In a robot's wrist a shaft turns a reducer through a right-angle gear pair. This is the gear on the shaft; 300 are needed a year. Datum: the point where both axes cross, distances along the shaft.

- Mate: straight bevel, 28 teeth, module 2.5, 20°. The shaft must turn 7/6 as fast as the mate.
- Shaft: flange of 25 mm diameter with its face 38 mm from the datum, a 9.96 mm spigot 3 mm long, and four M3 threads on an 18 mm circle.
- Room: a cover 27.5 mm from the datum, and 34.5 mm of radius.
- Load: the reducer's input takes 0.6 N m at peak; the shaft reaches 3,270 rpm.
- It dips in fluid grease and should last as long as the arm.

The ratio fixes 24 teeth, so the pitch radius is 30 mm. The tooth force is small: 0.6 × 24/28 / 0.030 = 17 N. Speed is what counts, with 30 mm at 3,270 rpm giving 10 m/s. I therefore use 16MnCr5, turned, with the teeth milled, carburised and ground.

The teeth take only the outer 15% of the cone, about 7 mm. That is plenty for 17 N and keeps the gear 0.9 mm behind the cover. The tips reach 32 mm radius, inside the 34.5 allowed.

A 10 mm bore centres on the spigot, and the back face sits on the flange at the mounting distance, so no shim is planned. The middle is recessed to a 4 mm web, which sinks most of the four M3 heads.

CAD program (FreeCAD, mm):

```python
"""Cross bevel gear."""

import FreeCAD as App
import Part
from FreeCAD import Vector
from math import acos, atan2, cos, pi, radians, sin, tan

PZ = Vector(0, 0, 1)
LEAD_IN = 0.5
BACKLASH = 0.08  # off each flank

# A straight bevel gear below its apex; face is the teeth's inner end as a share of the cone distance
MODULE, TEETH, MATE, FACE = 2.5, 24, 28, 0.85
CONE = atan2(TEETH, MATE)
RUN_OUT = 0.05  # the gaps run so far past the teeth's inner end, as a share of the cone distance
CROSS_FLANGE_X = -38
CROSS_D = 10
CROSS_WEB = CROSS_FLANGE_X + 4
CROSS_RING_D = 18
HOLE_D = 3.4  # ISO 273, M3


def point(height, across=0, scale=1):
    """On the back cone, so high above the pitch cone."""
    return Vector(MODULE * TEETH / 2 + height * cos(CONE), across, height * sin(CONE) - MODULE * MATE / 2) * scale


def rim(back):
    """Back cone, tip cone and front cone of the blank, from its back face."""
    low = (back + MODULE * MATE / 2) / sin(CONE)
    return [point(low), point(MODULE), point(MODULE, 0, FACE), point(-1.4 * MODULE, 0, FACE)]


def bevel_flank():
    """(height, half width) of the gap on the back cone: root, and foot, middle and end of the involute of 20 degrees."""
    pitch = MODULE * TEETH / cos(CONE) / 2
    base, root = pitch * cos(radians(20)), pitch - 1.25 * MODULE

    def on_flank(r):
        roll = acos(min(base / r, 1))
        angle = (pi * MODULE / 2 + 2 * BACKLASH) / (2 * pitch) + tan(roll) - roll - tan(radians(20)) + radians(20)
        return r * cos(angle) - pitch, r * sin(angle)

    foot = on_flank(max(base, root + 0.3 * MODULE))
    return [(-1.2 * MODULE, on_flank(root)[1]), foot, on_flank(pitch), on_flank(pitch + 1.15 * MODULE)]


def gap_wire(scale):
    left, right = ([point(h, side * w, scale) for h, w in bevel_flank()] for side in (1, -1))
    return Part.Wire([
        Part.LineSegment(left[0], left[1]).toShape(),
        Part.Arc(left[1], left[2], left[3]).toShape(),
        Part.LineSegment(left[3], right[3]).toShape(),
        Part.Arc(right[3], right[2], right[1]).toShape(),
        Part.LineSegment(right[1], right[0]).toShape(),
        Part.LineSegment(right[0], left[0]).toShape(),
    ])


CROSS_RIM = rim(CROSS_FLANGE_X)
profile = [
    Vector(CROSS_D / 2, 0, CROSS_FLANGE_X + LEAD_IN),
    Vector(CROSS_D / 2 + LEAD_IN, 0, CROSS_FLANGE_X),
    *CROSS_RIM,
    Vector(14, 0, CROSS_RIM[-1].z),
    Vector(14, 0, CROSS_WEB),
    Vector(CROSS_D / 2, 0, CROSS_WEB),
]
blank = Part.Face(Part.makePolygon(profile + profile[:1])).revolve(Vector(0, 0, 0), PZ, 360)

drill = Part.makeCylinder(HOLE_D / 2, CROSS_WEB - CROSS_FLANGE_X + 2, Vector(CROSS_RING_D / 2, 0, CROSS_FLANGE_X - 1))
drills = [drill.rotated(Vector(0, 0, 0), PZ, 45 + 90 * k) for k in range(4)]

gap = Part.makeLoft([gap_wire(FACE - RUN_OUT), gap_wire(1.03)], True, True)
gaps = [gap.rotated(Vector(0, 0, 0), PZ, 360 * k / TEETH) for k in range(TEETH)]

result = blank.cut(drills).cut(gaps)
Part.show(result)
```
